- Closes the back of a robotic middle finger's first segment, clamps two hinge strips, and stops the finger from bending backward.
- Datum: knuckle end; z along the finger, x toward the grip from the strips' middle plane.
- Joints at z = 0 and 47.5. Half width 9.7 mm falling to 8.7; back at x = −17 falling to −10.5, flush with the fingertip's cover; at the knuckle the hand's back cover stands about 1.2 mm higher.
- Strips: 1.2 mm thick, keyed 5.2 mm from each joint.
- Segment's boss: 6 mm across, top at x = −7, z = 22.75, with an M2 insert 4 mm long.
- At each joint a return spring 3.5 mm across lies at x = −4.5. Its anchor, 9.5 mm from the joint, is 4.6 mm wide and reaches x = −6.4.
- Bearing cheeks: 8.4 mm wide, to x = −2.75, 2.9 mm long.
- Backward push: 3 N, 82 mm from the knuckle.
- Removable for repair. 150 a year.

Two strips must be clamped by one screw, so the cover touches each only where it counts. A bead 1.2 mm wide, 5.2 mm from each joint, squeezes the strip by 0.15 mm; the rest of the underside stands 0.1 mm clear. The cover's floor lands on the boss, which sets that squeeze. An M2x10 screw, sunk in the back, reaches the full length of the insert.

The ends stop 0.05 mm short of the joint planes at the back and fall away to 0.5 mm at the strips. Neighbouring covers therefore meet far from the hinge: 3 N × 82 mm over about 16 mm is 15 N.

A tunnel 5 mm wide at each end clears spring and anchor, with 0.5 mm over the screw's head. Notches clear the bearing cheeks by 0.2 mm.

It is printed in PLA, standing on its knuckle end, so the back stays smooth and the tunnels are upright.

The part in build123d (millimetres):

```python
"""Middle proximal cover."""

import math
from collections import namedtuple
from functools import cache
from build123d import *

FIT = 0.2  # clearance of printed pieces, a side
Finger = namedtuple("Finger", "y z fan toe proximal distal cover root joint")
FINGERS = {  # knuckle's y and z; fan and toe-in; lengths of the segments and the distal cover; cover's height at the knuckle and the middle joint
    "Index": Finger(35.8, 136.2, -1, 2, 46.5, 47.5, 37.5, 15.5, 10.5),
    "Middle": Finger(15.3, 136.7, 2.5, 0, 47.5, 45.5, 36, 17, 10.5),
    "Ring": Finger(-4.7, 136, 2.5, 0, 41, 42.5, 33, 15.5, 10.5),
    "Little": Finger(-24.7, 134.2, 7.5, 0, 33, 41.5, 31, 14.5, 10),
}
BACK_FULLNESS, HEAD_SUNK = 2.7, 0.8
FLEXION = 90
ROOT_HALF = 9.7
JOINT_HALF = 8.7
LIGAMENT_HALF = 0.6
SQUEEZE, BEAD_WIDTH, COVER_CLEAR = 0.15, 1.2, 0.1  # a cover squeezes its ligament under one bead at each joint and stands clear of the rest
PIVOT = 0.3
KEY_AT = 5.2
Bearing = namedtuple("Bearing", "radius pivot swing back hood length keel root")  # the socket's back, and its hood's underside; length in the ligament's plane; height and length of the keels that carry both halves
FINGER_BEARING, BEARING_HALF = Bearing(0.9, PIVOT, FLEXION, 2.75, 1.1, 2.9, 4, 7), 4.2
COVER_GAP, COVER_RELIEF = 0.05, 0.5  # covers meet at the back as stops, and stand off at the ligament
SADDLE_R = FINGER_BEARING.back
PROXIMAL_ANCHOR = 9.5
CHANNEL_HALF, CHANNEL_TOP, CHANNEL_PAST = 2.5, 6.9, 3.2  # spring tunnel in a cover, and its end beyond the anchor
BOSS_D = 6
PAD_START = 10.5
M2_CLEAR = 2.4
M2_RECESS = 4.4
INSERT_LENGTH = 4
HERE = Location()
BACKWARD = Rot(0, -90, 0)
DOWNWARD = Rot(180, 0, 0)
COVER_X, BEAD_X = -LIGAMENT_HALF - COVER_CLEAR, SQUEEZE - LIGAMENT_HALF  # underside of a cover, and of its bead
WINDOW_HALF = BEARING_HALF + FIT
CUT = Mode.SUBTRACT
KEEP = Mode.INTERSECT


def spot(at, *point):
    return (at * Pos(*point)).position


def way(at, *direction):
    return (spot(at, *direction) - at.position).normalized()


def section(y0, y1, back, mid, front, n_little, n_thumb, n_front):
    """A rounded outline, widest at x = mid. n: 2 is an ellipse's corner, 4 a full one."""
    points = []
    for k in range(36):
        c, s = math.cos(math.radians(10 * k)), math.sin(math.radians(10 * k))
        n = n_front if c > 0 else n_thumb if s > 0 else n_little
        r = (abs(c) ** n + abs(s) ** n) ** (-1 / n)
        points.append((mid + r * c * (front - mid if c > 0 else mid - back), (y0 + y1) / 2 + r * s * (y1 - y0) / 2))
    return Wire([Edge.make_spline(points, periodic=True, parameters=list(range(37)))])


def eased(rows, count):
    """Rows at even steps, on curves through the given ones that never overshoot them."""
    steps = [math.dist(a, b) for a, b in zip(rows, rows[1:])]
    rates = [[(v - u) / h for u, v in zip(a, b)] for a, b, h in zip(rows, rows[1:], steps)]
    slopes = [rates[0], *([2 * p * q / (p + q) if p * q > 0 else 0 for p, q in zip(a, b)] for a, b in zip(rates, rates[1:])), rates[-1]]
    for i in range(count):
        s, k = i * sum(steps) / (count - 1), 0
        while k < len(steps) - 1 and s > steps[k]:
            s, k = s - steps[k], k + 1
        t, h = s / steps[k], steps[k]
        yield [(1 + 2 * t) * (1 - t) ** 2 * a + t * (1 - t) ** 2 * h * p + t * t * (3 - 2 * t) * b + t * t * (t - 1) * h * q
               for a, b, p, q in zip(rows[k], rows[k + 1], slopes[k], slopes[k + 1])]


def digit_skin(rows, count):
    return Solid.make_loft([Pos(0, -rise, z) * Rot(heading, 0, 0) * section(-half, half, -back, 0, front, n, n, 2.1)
                            for z, rise, heading, half, back, front, n in eased(rows, count)])


def half_width(name, z):
    return ROOT_HALF + (JOINT_HALF - ROOT_HALF) * z / FINGERS[name].proximal


@cache
def proximal_skin(name):
    f = FINGERS[name]
    fronts = [(-1, 8.5), (PAD_START, 9.6), (f.proximal / 2, 13.4), (f.proximal - PAD_START, 9.8), (f.proximal + 1, 10)]
    return digit_skin([(z, 0, 0, half_width(name, z), f.root + (f.joint - f.root) * z / f.proximal, front, BACK_FULLNESS) for z, front in fronts], 16)


def block(x, y, z, mode, at=HERE):
    with Locations(at * Pos(min(x), min(y), min(z))):
        Box(abs(x[1] - x[0]), abs(y[1] - y[0]), abs(z[1] - z[0]), align=Align.MIN, mode=mode)


def cylinder(d, z, mode, *places):
    with Locations(*[at * Pos(0, 0, sum(z) / 2) for at in places]):
        Cylinder(d / 2, abs(z[1] - z[0]), mode=mode)


def outline(plane, points):
    """A polygon's face. A third number rounds that corner."""
    with BuildSketch(plane) as sketch:
        Polygon(*[p[:2] for p in points], align=None)
        for u, v, *radius in points:
            if radius:
                fillet(sketch.vertices().sort_by_distance((u, v, 0))[0], radius[0])
    return sketch.sketch


def side_profile(points, y, mode, at=HERE):
    """An outline in x and z, extruded across y."""
    extrude(outline(Plane(at * Plane.XZ.offset(-min(y)).location), points), abs(y[1] - y[0]), dir=way(at, 0, 1, 0), mode=mode)


def end_profile(points, z, mode, at=HERE):
    """An outline in x and y, extruded along z."""
    extrude(outline(Plane(at * Pos(0, 0, min(z))), points), abs(z[1] - z[0]), dir=way(at, 0, 0, 1), mode=mode)


def turned(points, mode, *places):
    """An outline in radius and z, revolved."""
    for at in places or [HERE]:
        revolve(outline(Plane(at * Plane.XZ.location), points), Axis(at.position, way(at, 0, 0, 1)), mode=mode)


def countersink(depth, *places):
    """Recess, seat and clearance hole of an M2 screw whose head's top lies at each place."""
    seat = (M2_RECESS - M2_CLEAR) / 2
    turned([(0, 12), (M2_RECESS / 2, 12), (M2_RECESS / 2, 0), (M2_CLEAR / 2, -seat), (M2_CLEAR / 2, -depth), (0, -depth)], CUT, *places)


def bead(z):
    """The bead under a cover, in side view from the digit's tip toward its root."""
    return [(x, z + side * BEAD_WIDTH / 2) for x, side in ((COVER_X, 1), (BEAD_X, 1), (BEAD_X, -1), (COVER_X, -1))]


def spring_tunnel(anchor_z, at=HERE):
    end_profile([(1, -CHANNEL_HALF), (-CHANNEL_TOP, -CHANNEL_HALF, 1.2), (-CHANNEL_TOP, CHANNEL_HALF, 1.2), (1, CHANNEL_HALF)], (-1, anchor_z + CHANNEL_PAST), CUT, at)


def cover_end(z, side, height):
    return [(COVER_X, z + side * COVER_RELIEF), (-height, z + side * COVER_GAP), (-25, z + side * COVER_GAP)]


def proximal_screw(name):
    f = FINGERS[name]
    return Pos(HEAD_SUNK - round((f.root + f.joint) / 2, 1), 0, f.proximal / 2 - 1) * BACKWARD  # its boss ends on a whole layer


def proximal_insert(name):
    return proximal_screw(name) * Pos(0, 0, INSERT_LENGTH - 10)


def cheek_notch(length, at=HERE):
    block((-SADDLE_R - FIT, 1), (-WINDOW_HALF, WINDOW_HALF), (-1, length), CUT, at)


name = "Middle"

f, seat = FINGERS[name], proximal_insert(name)
with BuildPart() as part:
    add(proximal_skin(name))
    side_profile(cover_end(0, 1, f.root - 3) + cover_end(f.proximal, -1, f.joint - 3)[::-1] + bead(f.proximal - KEY_AT) + bead(KEY_AT), (-12, 12), KEEP)
    for at in (HERE, Pos(0, 0, f.proximal) * DOWNWARD):
        spring_tunnel(PROXIMAL_ANCHOR, at)
        cheek_notch(FINGER_BEARING.length + FIT, at)
    cylinder(BOSS_D + 2 * FIT, (-10, 0), CUT, seat)
    countersink(10, proximal_screw(name))

result = part.part
```
